On three of a carriage's journals, the roller's bearings must be clamped endways by the screw in the journal's end. The journal is 8 mm in diameter and stands 11.4 mm out of the last bearing, a sealed 608 whose inner ring measures 12.5 mm outside. An M4 screw with a 12 mm washer closes the end and clamps with up to 4 kN; the roller can add 420 N along the journal. The part must bear on the inner ring only, since the outer ring turns. It works in spatter and dust, and 600 are made a year.

A plain tube carries the screw's force from washer to inner ring. At 12 mm long it stands 0.6 mm past the journal's end, so the washer always clamps the tube and never bottoms on the journal.

The outside is 12 mm, under the inner ring's 12.5 mm, so it cannot touch the seal or the turning outer ring. The 8.1 mm bore slides over the journal. With 0.3 mm chamfers the end faces keep about 50 mm², and 4.4 kN gives about 88 MPa, well within free-cutting steel.

It is turned from bar and faced to length in a second set-up, since square faces keep the bearings straight. Blackening is enough protection.

The model, in build123d:

```python
"""Roller sleeve."""

from build123d import *

UP = (0, 0, 1)
RIGHT = (1, 0, 0)
BACK = (0, 1, 0)
ON = (Align.CENTER, Align.CENTER, Align.MIN)
PITCH = {3: 0.5, 4: 0.7, 5: 0.8, 6: 1, 8: 1.25, 12: 0.75, 16: 1.5}
LEAD_IN = 0.4


def steps(z, *rows, chamfer=0.5):
    """Turned outline (r, z) upward from z through rows of (diameter, length), with its outer corners chamfered."""
    points, sizes = [], [0, *(d for d, _ in rows), 0]
    for before, (d, length), after in zip(sizes, rows, sizes[2:]):
        low, high = (chamfer if (d - other) / 2 > chamfer + 0.3 and length > 3 * chamfer else 0 for other in (before, after))
        points += [(d / 2 - low, z)] * bool(low) + [(d / 2, z + low), (d / 2, z + length - high)] + [(d / 2 - high, z + length)] * bool(high)
        z += length
    return points


HUB_H = 12
SLEEVE_OUTLINE, SLEEVE_BORE = steps(-HUB_H, (12, HUB_H), chamfer=0.3), steps(-HUB_H, (8.1, HUB_H), chamfer=0)


def aim(at, way, x=None):
    """A place whose Z points along way."""
    return Plane(origin=at, z_dir=way, x_dir=x or (BACK if abs(way[0]) == 1 else RIGHT if not way[0] else UP)).location


def drill(*table):
    """Cuts the lines of a hole table out of the part that is being built."""
    for h in table:
        with Locations(*(aim(at, h.way) for at in h.at)):
            Cylinder(h.d / 2, h.depth, align=ON, mode=Mode.SUBTRACT)
            if h.kind == "tap" and h.blind:
                Cylinder(h.core / 2, h.depth + 3 * PITCH[h.d], align=ON, mode=Mode.SUBTRACT)
            if h.counterbore[0]:
                Cylinder(h.counterbore[0] / 2, h.counterbore[1], align=ON, mode=Mode.SUBTRACT)
            if mouth := h.sink or (h.d + 2 * LEAD_IN) * (h.kind in ("ream", "seat") and h.d > 7):
                Cone(mouth / 2, h.d / 2 - 0.1, (mouth - h.d) / 2 + 0.1, align=ON, mode=Mode.SUBTRACT)


def spin(outline, bore=None):
    """Adds the body that this turned outline and bore give to the part that is being built."""
    inside = bore[::-1] if bore else [(0, outline[-1][1]), (0, outline[0][1])]
    with BuildSketch(Plane.XZ) as sketch:
        Polygon(*dict.fromkeys([*outline, *inside]), align=None)
    revolve(sketch.sketch, Axis.Z)


outline = SLEEVE_OUTLINE
bore = SLEEVE_BORE
holes = ()

with BuildPart() as part:
    spin(outline, bore)
    drill(*holes)

result = part.part
```
